The lid of a pellet dryer has a fixed half and a hinged half, which is opened for filling and cleaning. Both close on one flat steel ring at the top of the barrel. Warm, moist air should leave by the exhaust and not all round the rim.

Datum: the ring's upper face, on the barrel's axis.
- Ring: flat from radius 262 to 292 mm.
- Lid: shut, its flat underside lies 2.66 mm above the ring. The fixed half is screwed down on metal stops.
- Inside: the ends of a stiffener lie on the ring out to radius 269.1 mm.
- Outside: the stops begin at radius 279 mm.
- Up to 140 °C, with plastic dust. Pellets get spilt on it and are wiped off.
- The hinged half closes on it several times a week, by a hand latch.
- 800 a year.

A soft ring lying on the barrel can serve both halves of the lid without a joint at the split. Silicone sponge bears 140 °C and needs little force, which suits a hand latch.

Its place is set by what else lies on the steel ring. Between the stiffener's ends and the stops there are 9.9 mm. The seal takes 8 mm of them, from radius 270 to 278 mm, so it is trapped under neither and the fixed half still comes down on metal.

Sponge 3.5 mm thick is squeezed to 2.66 mm, which is 0.84 mm or 24%. That takes up small waves in the sheet-metal lid, and under the fixed half the stops prevent more.

It is cut in one piece from sheet with a steel-rule die, and its flat underside is glued to the ring, so it stays put when the lid opens and when spilt pellets are wiped away.

CAD program (FreeCAD, mm):

```python
"""Lid seal."""

import FreeCAD as App
import Part
from FreeCAD import Vector

SEAL_T = 3.5
LID_SEAL = (270, 278)

inner, outer = LID_SEAL
result = Part.makeCylinder(outer, SEAL_T).cut(Part.makeCylinder(inner, SEAL_T))

Part.show(result)
```
